We need the ground plate of a robotic mower's charging dock, 20,000 a year. It lies on turf, outdoors all year. Datum: the ground under the docked mower's drive axle, x toward the dock's column.

Tyres run at y = ±211 to 255 as far as x = 0 with 52 N each, and casters at y = ±104 as far as x = 310 with 17 N each. Wet tyres must grip. The cutter's guard hangs 23 mm above ground from x = -14 to 286.

The column is held by 4.2 mm screws from below: at (492, ±120) and (510, ±62) on a seat 6.5 high, and at (473, ±20) on one 28 high. For that high seat its foot has a recess 64 mm wide at the bottom and 62 at the top, which ends at x = 518, and in the recess's roof a 25 mm bore at (494, 0). The mower may push it with 100 N at height 179. A 5 mm supply cable and two 2.3 mm wires rise at (494, 0) through a 20 mm hole. One wire leaves at the rear, the rest in front.

Four ground pegs have 10 mm shanks and heads 22 across and 5 high. Ground area: 1000 x 650 at most.

The plate must grip wet tyres, hold a column upright and hide three cables. It is moulded in PP, which wet soil doesn't attack, with a 3 mm top, which thins to 1.3 mm over the front cable channel.

Ribs 2.2 mm thick reach down to the soil. One line runs at y = 104, right under each caster. Studs 5.4 mm square and 1.5 mm high, at 15.5 mm pitch, give the tyres an edge to bite on. A lane 170 mm wide under the cutter stays smooth.

The push on the column makes 100 N x 172 mm = 17 N m. A hollow spine 28 mm high therefore backs it. The spine climbs slowly from x = 60, so at x = 286 it is 19 mm high and clears the guard by 4 mm. It also covers the cables, which enter by channels open below. A collar round their hole locates the column.

The peg wells are sunk to 3 mm above ground, so the heads end level with the studs and no wheel bumps over them.

CAD program (CadQuery, mm):

```python
"""Dock plate."""

import math
import cadquery as cq

WALL, THIN = 3, 2  # top and walls, height of the cable collar
SIDES = (1, -1)  # left, right
GROUND = 8  # the mower stands on the dock plate's studs
CLEAR = 4.5
CASTER_AT = (332, 104)
PLATE, PLATE_Z = [(562, 292, 10), (-322, 258, 10)], 6.5
STUD_W, STUD_PITCH, STUD_FIELD = 5.4, 15.5, (395, 360)  # the studs end in an arc: its x on the centre line, and its radius
LANE = (-195, 85)  # rear end and half width of the smooth lane under the blade
PEGS, PEG_WELL = [(515, 246), (-282, 220)], 42
SPINE, SPINE_HALF, SPINE_Z = (60, 450, 518), 32, 28  # hollow spine that backs the column: x of its start, its full height and its end
WIRE_WAY, CABLE_CHANNEL = 4.4, (11, 5.2)  # notches for the boundary wire on the centre line; width and height of the way out at the front
HEAD_SCREW = (492, 120, 56)
FRAME_SCREW = (510, 62)
SADDLE_SCREW = (473, 20)
CABLE_WAY, CABLE_HOLE, CABLE_COLLAR = (494, 0), 20, 25  # the supply's plug passes the hole


def slope(degrees):
    return math.tan(math.radians(degrees))


def level(z):
    return cq.Workplane("XY", origin=(0, 0, z))


def both(points):
    return [(x, side * y) for x, y in points for side in SIDES]


PLATE_UNDER = PLATE_Z - WALL


def plan_view(inset=0):
    """The plate's outline, drawn in by inset."""
    (front, wide, radius), (rear, narrow, _) = PLATE
    lean = (wide - narrow) / (front - rear)
    x0, x1 = rear + inset, front - inset
    y0, y1 = (narrow + lean * (x - rear) - inset * math.hypot(1, lean) for x in (x0, x1))
    corners = [(x1, y1), (x0, y0), (x0, -y0), (x1, -y1), (x1, y1)]
    return cq.Sketch().polygon(corners).vertices().fillet(radius - inset)


def plate_studs():
    (front, wide, _), (rear, narrow, _) = PLATE
    reach, radius = STUD_FIELD
    grid = [(i * STUD_PITCH, j * STUD_PITCH) for i in range(-20, 26) for j in range(-18, 19)]
    inside = [(x, y) for x, y in grid if x > rear + 18 and abs(y) < narrow + (wide - narrow) * (x - rear) / (front - rear) - 16 and (x < reach - radius or math.hypot(x - reach + radius, y) < radius)]
    return [(x, y) for x, y in inside if (x < LANE[0] or abs(y) > LANE[1]) and all(math.dist((x, y), well) > PEG_WELL / 2 + 6 for well in both(PEGS))]


def spine(wall):
    """The spine's body, drawn in by wall."""
    start, full, end = SPINE
    low = PLATE_Z - 60 * (SPINE_Z - PLATE_Z) / (full - start)
    tilt = math.atan2(SPINE_Z - PLATE_Z, full - start)
    top = SPINE_Z - wall
    bend = full + wall * math.tan(tilt / 2)
    reach = (100 - wall) * math.tan(tilt / 2)
    side_view = (
        cq.Workplane("XZ")
        .moveTo(start - 60, low - wall / math.cos(tilt))
        .lineTo(bend - reach * math.cos(tilt), top - reach * math.sin(tilt))
        .tangentArcPoint((bend + reach, top), relative=False)
        .lineTo(end + 20, top)
        .lineTo(end + 20, -10)
        .lineTo(start - 60, -10)
        .close()
        .extrude(60, both=True)
    )
    rear = start - 30
    footprint = cq.Sketch().rect(end - rear - 2 * wall, 2 * (SPINE_HALF - wall)).vertices(">X").fillet(8 - wall)
    body = cq.Workplane("XY", origin=((rear + end) / 2, 0, 0)).placeSketch(footprint).extrude(SPINE_Z + 10, taper=3)
    return side_view.intersect(body)


def bar(x0, x1, width, height):
    """A way along the centre line, open below."""
    return cq.Workplane("XY").center((x0 + x1) / 2, 0).rect(x1 - x0, width).extrude(height, taper=3)


# the room under the plate, less its ribs and the backs of the peg wells
cross_ribs = (
    level(PLATE_UNDER)
    .pushPoints(both([(x, (300 + WIRE_WAY / 2) / 2) for x in range(-200, 500, 100)]))
    .rect(2.2, 300 - WIRE_WAY / 2)
    .extrude(-PLATE_UNDER, taper=0.5)
)
long_ribs = (
    level(PLATE_UNDER)
    .pushPoints(both([(120, y) for y in (SPINE_HALF + 4, CASTER_AT[1], 190)]))
    .rect(900, 2.2)
    .extrude(-PLATE_UNDER, taper=0.5)
)
well_back = cq.Solid.makeCone(PEG_WELL / 2 - 3, PEG_WELL / 2 - 3 + PLATE_UNDER, PLATE_UNDER)
room = (
    cq.Workplane("XY")
    .placeSketch(plan_view(4.6))
    .extrude(PLATE_UNDER, taper=50)
    .cut(cross_ribs)
    .cut(long_ribs)
    .cut(cq.Workplane("XY").pushPoints(both(PEGS)).eachpoint(lambda loc: well_back.moved(loc), True))
)

plate = (
    cq.Workplane("XY")
    .placeSketch(plan_view())
    .extrude(1)
    .union(level(1).placeSketch(plan_view()).extrude(PLATE_Z - 1, taper=50))
    .union(spine(0))
    .cut(room)
    .cut(spine(WALL))
)

# the channel for the supply and the boundary wire to the front edge, and the wire's way to the rear edge
front, rear = PLATE[0][0], PLATE[1][0]
plate = plate.cut(bar(SPINE[2] - 8, front + 3, *CABLE_CHANNEL)).cut(bar(rear - 3, rear + 12, WIRE_WAY, PLATE_UNDER))

# peg wells
well = cq.Solid.makeCone(PEG_WELL / 2 - (PLATE_Z - WALL), PEG_WELL / 2, PLATE_Z - WALL, cq.Vector(0, 0, WALL))
plate = plate.cut(cq.Workplane("XY").pushPoints(both(PEGS)).eachpoint(lambda loc: well.moved(loc), True))
plate = plate.cut(cq.Workplane("XY").pushPoints(both(PEGS)).circle(11 / 2).extrude(WALL))

# locates the column
collar_r = (CABLE_COLLAR - 0.3) / 2
collar = cq.Solid.makeCone(collar_r, collar_r - THIN * slope(1), THIN, cq.Vector(*CABLE_WAY, SPINE_Z))
plate = plate.union(cq.Workplane(obj=collar))

plate = (
    plate.cut(level(SPINE_Z - WALL).center(*CABLE_WAY).circle(CABLE_HOLE / 2).extrude(WALL + THIN))
    .cut(level(PLATE_UNDER).pushPoints(both([HEAD_SCREW[:2], FRAME_SCREW])).circle(CLEAR / 2).extrude(WALL))
    .cut(level(SPINE_Z - WALL).pushPoints(both([SADDLE_SCREW])).circle(CLEAR / 2).extrude(WALL))
)

stud = level(PLATE_Z).rect(STUD_W, STUD_W).extrude(GROUND - PLATE_Z, taper=30).val()
studs = cq.Workplane("XY").pushPoints(plate_studs()).eachpoint(lambda loc: stud.moved(loc), True)

result = plate.union(studs)
```
